A toothed-belt pulley idles on a fixed axle inside a housing. It must stay in the middle of its pocket without rubbing. Design the piece that goes on each side of it.

- Axle: 15 mm, fixed; it doesn't turn.
- Pocket: 38 mm between its walls.
- Pulley: 30 mm wide, with a sealed 6202 bearing flush in each face. The inner ring's face ends at 20.6 mm diameter; the outer ring, which turns, begins at 20.7 mm.
- The whole set is pushed into the pocket by hand before the axle goes through.
- Side load: only what a slightly wandering belt gives.
- Dry, indoors, with some damp.
- Eight a machine, 240 a year.

Only the bearing's inner ring stands still, so only that may be touched. This makes the part a plain ring with an outside diameter of 20 mm: it stays inside the inner ring's 20.6 mm face and can't drag on the outer ring.

The bore is 15.2 mm, which slides over the axle. Each side has (38 - 30) / 2 = 4 mm to fill. I make the ring 3.92 mm long, so two of them leave 0.16 mm in all. The set then goes in by hand, and the pulley can wander no further than that.

The side load is slight and nothing turns against the ring, so 6061-T6 aluminium is hard enough and doesn't rust. It is turned, bored and parted off from bar in one chucking, then tumbled to take off the burrs.

CAD program (build123d, mm):

```python
"""Idler spacer."""

from build123d import *

PULLEY_W = 30
POCKET_W = 38
BEARING_BORE = 15


def outline(points, plane=Plane.XY):
    """A polygon; a third number rounds that corner."""
    with BuildSketch(plane) as shape:
        Polygon(*[p[:2] for p in points], align=None)
        for p in points:
            if len(p) == 3:
                fillet(shape.vertices().sort_by_distance((*p[:2], 0))[0], p[2])
    return shape.sketch


def turned(points, mode=Mode.ADD):
    """A half section (radius, z), revolved."""
    revolve(outline(points, Plane.XZ), Axis.Z, mode=mode)


def ring(bore, d, low, high, mode=Mode.ADD):
    turned([(bore / 2, low), (d / 2, low), (d / 2, high), (bore / 2, high)], mode)


with BuildPart() as p:
    ring(BEARING_BORE + 0.2, 20, 0, (POCKET_W - PULLEY_W) / 2 - 0.08)

result = p.part
```
